An undriven crane wheel is needed, 400 a year, to carry 157 kN on a flat rail head 85 to 90 mm wide at 51 rpm, and to guide the bridge against 15.7 kN of side thrust. Its axle runs 125 mm above the rail top and has a seat of 85.1 mm; measured from the wheel's middle plane, a collar and a spacer, both 100 mm across, stand against it at 38 mm on either side. Fixed bearing housings reach in from both sides to 44.5 mm, 140 mm across there and 165 mm across from 72.6 mm outward, and the wheel can shift 4.8 mm along its axis toward either.

The axle height makes the tread 250. Its contact with the rail calls for a hard steel, so I take 42CrMo4, quenched and tempered to 300 to 340 HB. Sand casting forms the side recesses and roughs out the groove; a solid 280 blank would weigh 65 kg and lose more than half as chips.

The groove is 102 wide, leaving 12 to 17 mm of play on the rail. The flanges stand 15 high with 15° flanks and a 6 mm root radius.

The housings need room, so both sides are recessed, with a 36 web between a 120 hub and a rim open to 215. The recess has 5° of draft and fillets of 5 and 16 mm for casting. The hub is 76 long and bored 85, so it grips the axle by 0.1 mm. With no torque to carry, that needs no key. Two 16 mm holes in the web serve for lifting.

CAD program (build123d, mm):

```python
"""Wheel."""

import math
from build123d import *

TREAD_D, FLANGE_D, WHEEL_W = 250, 280, 135
GROOVE_W, FLANK_ANGLE, ROOT_R, WHEEL_EDGE = 102, 15, 6, 1.5  # for a rail head of 85 to 90
SIDE_STEP = 0.5  # the flanges' outer faces stand back from the rim's
RECESS_D, WEB_T, RIM_FILLET, HUB_FILLET, WHEEL_DRAFT = 215, 36, 16, 5, 5
WEB_HOLE = 16
WEB_PCD = 154
HUB_D = 120
HUB_W = 76
HUB_BORE = 85
HUB_CHAMFER = 1.5


def tan(angle):
    return math.tan(math.radians(angle))


def corners(sketch, *points):
    """The sketch's vertices nearest to these points."""
    return [sketch.vertices().sort_by_distance(p)[0] for p in points]


def wheel_recess():
    """Half the wheel's cast recess, from the hub's face to the rim's."""
    hub, rim = (HUB_D / 2, HUB_W / 2), (RECESS_D / 2, WHEEL_W / 2)
    return [hub, (hub[0] + (hub[1] - WEB_T / 2) * tan(WHEEL_DRAFT), WEB_T / 2),
            (rim[0] - (rim[1] - WEB_T / 2) * tan(WHEEL_DRAFT), WEB_T / 2), rim]


bore, tread, top, side = HUB_BORE / 2, TREAD_D / 2, FLANGE_D / 2, WHEEL_W / 2
recess, root = wheel_recess(), (tread, GROOVE_W / 2)
crest = (top, GROOVE_W / 2 + (top - tread) * tan(FLANK_ANGLE))
lip, step = (top, side - SIDE_STEP), [(tread + SIDE_STEP, side - SIDE_STEP), (tread, side)]
with BuildPart() as wheel:
    with BuildSketch(Plane.XZ) as half:
        Polygon((bore, 0), (tread, 0), root, crest, lip, *step, *recess[::-1], (bore, HUB_W / 2), align=None)
        fillet(corners(half, recess[1]), HUB_FILLET)
        fillet(corners(half, recess[2]), RIM_FILLET)
        fillet(corners(half, root), ROOT_R)
        fillet(corners(half, crest, lip), WHEEL_EDGE)
        chamfer(corners(half, (bore, HUB_W / 2)), HUB_CHAMFER)
        mirror(about=Plane.XZ)
    revolve(axis=Axis.Z)
    with PolarLocations(WEB_PCD / 2, 2, start_angle=90):  # lifting holes
        Cylinder(WEB_HOLE / 2, WHEEL_W, mode=Mode.SUBTRACT)

result = wheel.part
```
